A robot finds its heading from two satellite aerials, which must stand at least 450 mm apart on a rigid base along the deck's centre line. The same base carries a mast aerial and a rod aerial.

Distances run from the deck's centre toward the rear:
- All four aerials have M8 studs 10 mm long, and their leads leave below. The heaviest weighs 150 g.
- Deck holes for M6 screws are at 24 and 244 mm. Spacers 18 mm high stand on them.
- At 782 mm a cross bar, 36 mm wide and 8 mm thick on its own feet, lies on top of this piece. It is held by M5 screws 22 mm to either side. The stud of the bar's middle aerial stands 2 mm out below it.
- Sun, rain and the shaking of a field vehicle.
- 60 a year.

The base only has to hold light aerials at fixed distances, so a flat strip will do. It is laser cut from 8 mm 6061 plate and anodised. The thickness gives each M8 stud eight millimetres of thread with no nut, and the stud's last 2 mm stand free below for the lead.

The strip is 20 mm wide. The satellite aerials stand at 0 and 495 mm, the mast at 210 and the rod at 178. At the rear the strip widens to a tee of 60 mm, which takes the cross bar's two M5 screws in tapped holes. A 12 mm hole between them clears the stud of the bar's middle aerial.

The longest free span is 538 mm, from the second foot to the bar. A 150 g aerial shaken at 5 g loads it with 7.4 N, and the strip's own weight does about as much again: it bends by about 0.8 mm.

The model, in FreeCAD:

```python
"""Aerial spine. The strip along the deck's middle that sets the two satellite aerials apart."""

import FreeCAD as App
import Part
from FreeCAD import Vector

BAR_X = 782
BAR_T = 8
BAR_FOOT_Y = 165
MAST_X = 210
GNSS_X = (0, 495)
CLEAR = {3: 3.4, 4: 4.5, 5: 5.5, 6: 6.6, 8: 9, 10: 11, 12: 13.5}
UP = Vector(0, 0, 1)


def both_y(half):
    return [*half, *[(x, -y) for x, y in reversed(half)]]


def holes(mouths, way, d, depth):
    """Plain holes that go from their mouths along way."""
    return [Part.makeCylinder(d / 2, depth, Vector(*m), way) for m in mouths]


def at_z(points, z, shift=(0, 0)):
    return [(x + shift[0], y + shift[1], z) for x, y in points]


AERIAL_FEET = [(BAR_X, BAR_FOOT_Y), (BAR_X, -BAR_FOOT_Y), (GNSS_X[0] + 24, 0), (MAST_X + 34, 0)]
SPINE_TEE, SPINE_W, ROD_AERIAL_X = 22, 20, MAST_X - 32

w, tee = SPINE_W / 2, SPINE_TEE + 8
points = both_y([(GNSS_X[0] - 14, w), (BAR_X - 14, w), (BAR_X - 14, tee), (BAR_X + 14, tee)])
outline = Part.makePolygon([Vector(*p) for p in at_z([*points, points[0]], 0)])
spine = Part.Face(outline).extrude(UP * BAR_T)
spine = spine.makeFillet(4, [e for e in spine.Edges if e.BoundBox.ZLength > BAR_T / 2])

spine = spine.cut([
    *holes([(x, 0, 0) for x in (*GNSS_X, MAST_X, ROD_AERIAL_X)], UP, 8, BAR_T),
    *holes([(BAR_X, 0, 0)], UP, 12, BAR_T),
    *holes(at_z(AERIAL_FEET[2:], 0), UP, CLEAR[6], BAR_T),
    *holes([(BAR_X, s * SPINE_TEE, 0) for s in (1, -1)], UP, 5, BAR_T),
])

result = spine
Part.show(result)
```
